An encoder sits out beyond the end of a conveyor's axle, on a 5 mm plate. Two spacers hold that plate off the conveyor's side plate, 24 a year in all.

The faces must be 85 mm apart. At each spacer the outer plate has a 6.6 mm hole, and the side plate, 12 mm of aluminium, is tapped M6. Plate and encoder together weigh about 0.4 kg and hang from the two spacers; now and then somebody tugs at the cable. The coupling to the axle forgives 0.2 mm of offset. Dry air, no other load.

A long M6 screw can run through plate and spacer into the side plate, so the spacer needs no thread of its own. That makes it a plain length of tube: 10 mm precision tube with 1.8 mm wall, sawn to 85 mm. Its bore of 6.4 mm keeps it centred on the screw.

Sag is no concern. Two such tubes under 4 N drop by 4 × 85³ / (3 × 210,000 × 817) = 0.005 mm at the plate, and a 20 N tug there gives about 0.02 mm, against the 0.2 mm that the coupling takes.

What does matter is that both are equally long and sawn square, because a difference tilts the encoder. They are tumbled to take off the burrs that would stop them sitting flat, then blackened.

The model, in FreeCAD:

```python
"""Encoder pillar."""

import FreeCAD as App
import Part
from FreeCAD import Vector

PILLAR_D = 10
PILLAR_WALL = 1.8
ENCODER_PILLAR = 85


def ring(outside, inside, z0, z1):
    """A plain ring."""
    outer = Part.makeCylinder(outside / 2, z1 - z0, Vector(0, 0, z0))
    bore = Part.makeCylinder(inside / 2, z1 - z0, Vector(0, 0, z0))
    return outer.cut(bore)


outside = PILLAR_D
inside = PILLAR_D - 2 * PILLAR_WALL
z0 = 0
z1 = ENCODER_PILLAR

result = ring(outside, inside, z0, z1)
Part.show(result)
```
